Inside a small track wheel, two ball bearings are clamped on an M6 bolt tightened to 4 N m, and something must carry that clamp from one inner ring to the other without loading the balls. The inner rings are 6 mm in bore and 8.2 mm outside, and the shields round them, which turn with the wheel, lie 0.3 mm behind the rings' faces. With both bearing flanges seated on the wheel, the rings' facing sides are 7.9 mm apart. The wheel's bore between the bearings is 9.5 mm, and the bolt is pushed in after the second bearing, when nobody can reach the piece to centre it. A year's production takes 7,200.

A plain tube does this, and its length matters most. At 8.0 mm it is 0.1 mm longer than the gap between the rings, so the inner rings meet it before the flanges are drawn hard against the wheel.

The bolt clamps with about 4,000 / (0.2 × 6) = 3,300 N. The narrowest contact is between the ring's 8.2 mm outside and the tube's chamfered mouth of 6.8 mm, which is 16.5 mm². That gives about 200 MPa, under the yield of 6061-T6 aluminium, so steel isn't needed.

The outside is 9 mm, so the wheel's 9.5 mm bore holds the tube within 0.25 mm of centre. That overhangs the inner rings by 0.4 mm all round, but the tube's ends stay 0.3 mm clear of the shields. The bore is 6.2 mm, and a 0.3 mm chamfer at each end catches the bolt's tip and lifts the tube into line. It is turned from bar and parted off.

The model, in build123d:

```python
"""Wheel spacer."""

import math
from build123d import *

WALL_OUT = 96.5
TRACK_X = 125.5
BEARING_W = 5
LEAD_IN = 0.3
SPACER_D = 9
SPACER_BORE = 6.2
SHIM = 3
WHEEL_SPAN = 18
ARM_T = 6
BUSH_FLANGE = (15, 1)
WHEEL_IN = TRACK_X - WHEEL_SPAN / 2
ARM_GAP = WHEEL_SPAN + 2 * SHIM
ARM_IN = TRACK_X - ARM_GAP / 2 - ARM_T
HANGER_T = ARM_IN - BUSH_FLANGE[1] - WALL_OUT
IDLER_SPAN = 31
NUT = {3: (5.5, 2.4), 4: (7, 3.2), 6: (10, 5.2)}  # ISO 4032: flats, height
WASHERS = {"Washer M4": (4.3, 12, 1), "Washer M5": (5.3, 15, 1), "Slot washer": (6.4, 25, 1.5)}  # bore, outside, thickness
SPACERS = {"Wheel spacer": WHEEL_SPAN - 2 * BEARING_W, "Idler spacer": IDLER_SPAN - 2 * BEARING_W, "Roller spacer": WHEEL_IN - WALL_OUT - HANGER_T,
           "Short spacer": TRACK_X - IDLER_SPAN / 2 - WALL_OUT - WASHERS["Slot washer"][2] - NUT[6][1]}
UP = (Align.CENTER, Align.CENTER, Align.MIN)


def mouths(part, d):
    """Both edges of a bore."""
    return part.edges().filter_by(GeomType.CIRCLE).filter_by(lambda edge: math.isclose(edge.radius, d / 2))


length = SPACERS["Wheel spacer"]

with BuildPart() as tube:
    Cylinder(SPACER_D / 2, length, align=UP)
    Cylinder(SPACER_BORE / 2, length, align=UP, mode=Mode.SUBTRACT)
    chamfer(mouths(tube, SPACER_BORE), LEAD_IN)

result = tube.part
```
